- Front end shield of the joint in which a sewer camera rolls endlessly. It carries the front bearing and the shaft seal. It hangs far out on a lift, so it should be light.
- Datum: the floor of a recess in the fixed collar, 100 mm across and 6 mm deep. Distances run forward.
- That floor has an O-ring, 83.5 mm across its middle, and six M2.5 threads on a 93 mm circle.
- Bearing 25 x 37 x 7 mm, from −0.5 to 6.5 mm.
- Pressure seal 28 x 35 x 5 mm, from 6.7 mm on, round a 28 mm shaft.
- A turning cover ring, bore 44 mm, begins at 6 mm. The shaft's flange turns at 13 mm.
- Worst bearing load 1.9 kN across the axis, from knocks on the camera.
- Grit and sewage in front, gas behind, up to 1 bar either way. 40 a year.

Bearing and seal must share one axis, so both seats are turned in one setting, from behind. The piece is aluminium 6061, anodised black, because it hangs far out on a lift.

The seal goes in from inside, against a thin lip at the front. The bearing then shuts it in, so neither needs a clip and gas pressure cannot push the seal out. The bearing seat is 37.02 mm: the outer ring slides in by hand.

The flange is 5 mm thick and sits 1 mm below the collar's rim. Most of the bearing's width lies inside that flange, where it is stiffest. The 1.9 kN press on the seat with about 1,900/(37 x 6.5) = 8 MPa.

A boss of 43 mm houses the seal. It leaves 0.5 mm all round inside the turning ring and 0.5 mm before the shaft's flange. This narrow, bent gap keeps coarse grit off the seal. Six countersunk M2.5 screws leave the front flat.

The model, in build123d:

```python
"""Collar face. The end shield of the roll joint: the seal goes in from inside against a lip, and the front bearing shuts it in.
z runs forward along the roll axis; the floor of the collar's recess, the brief's datum, is at z = 29."""

from math import cos, radians, sin
from build123d import *

SLIP = 0.02
RUN = 0.05
END_PLAY = 0.1
CLEAR = {2: 2.4, 2.5: 2.9, 3: 3.4, 4: 4.5, 5: 5.5, 6: 6.6}
SINK = 2.24  # ISO 10642 head, in thread diameters
BEARINGS = {"Thrust": (8, 22, 11), "6701": (12, 18, 4), "6707": (35, 44, 5), "6800": (10, 19, 5), "6801": (12, 21, 5), "6901": (12, 24, 6), "6804": (20, 32, 7), "6805": (25, 37, 7)}
SEATS = {size: d + SLIP for size, (_, d, _) in BEARINGS.items()}  # G7: only the inner rings, which turn, are pressed
FACE_D = 100
FACE_AT = 29
FACE_T = 5
FACE_PCD = 93
ROLL_SEAL = (35, 5)
ROLL_SEAL_AT = 35.7
FACE_BOSS_D, FACE_BOSS_END = 43, 41.5  # it holds the front bearing and the seal, inside the turning cover ring
ROLL_SEAL_D = 28
ROLL_FRONT_AT = 28.5
DOWN = (Align.CENTER, Align.CENTER, Align.MAX)


def top(z):
    """A face that looks up; its points are (x, y)."""
    return Plane.XY.offset(z)


def circle_of(count, pcd, start=0):
    return [(pcd / 2 * cos(radians(start + 360 * k / count)), pcd / 2 * sin(radians(start + 360 * k / count))) for k in range(count)]


def mouths(plane, points, back):
    return [plane.location * Pos(*p) * Rot(180 * back, 0, 0) for p in points]


def drill(plane, points, d, depth, back=False, lead_in=0):
    """Holes into the face (back: into a face that looks the other way)."""
    with Locations(*mouths(plane, points, back)):
        Cylinder(d / 2, depth, align=DOWN, mode=Mode.SUBTRACT)
        if lead_in:
            Cone(d / 2, d / 2 + lead_in, lead_in, align=DOWN, mode=Mode.SUBTRACT)


def countersink(plane, points, m, through, back=False):
    drill(plane, points, CLEAR[m], through, back, lead_in=(SINK * m - CLEAR[m]) / 2)


def outline(points):
    """A polygon; a third number rounds that corner."""
    with BuildSketch() as s:
        Polygon(*[p[:2] for p in points], align=None)
        for x, y, r in (p for p in points if len(p) == 3):
            fillet(s.vertices().sort_by_distance((x, y, 0))[0], r)
    return s.sketch


def turn(profile, mode=Mode.ADD):
    """Revolves (diameter, z) points about z; a third number rounds that corner."""
    revolve(Plane.XZ * outline([(p[0] / 2, *p[1:]) for p in profile]), axis=Axis.Z, mode=mode)


FACE_SCREWS = circle_of(6, FACE_PCD)
ROLL_TRACK_AT = ROLL_FRONT_AT + BEARINGS["6805"][2]

end, d, (seal, width), bore, seat, shoulder = FACE_AT + FACE_T, FACE_D - RUN, ROLL_SEAL, ROLL_SEAL_D + 1, SEATS["6805"], ROLL_TRACK_AT + END_PLAY
with BuildPart() as p:
    boss = [(FACE_BOSS_D, end), (FACE_BOSS_D, FACE_BOSS_END - 0.5), (FACE_BOSS_D - 1, FACE_BOSS_END), (bore, FACE_BOSS_END), (bore, ROLL_SEAL_AT + width)]
    seats = [(seal, ROLL_SEAL_AT + width), (seal, shoulder + 0.3), (seal + 0.4, shoulder), (seat, shoulder), (seat, FACE_AT + 0.3), (seat + 0.6, FACE_AT)]
    turn([(d - 1, FACE_AT), (d, FACE_AT + 0.5), (d, end), *boss, *seats])
    countersink(top(end), FACE_SCREWS, 2.5, FACE_T)

result = p.part
```
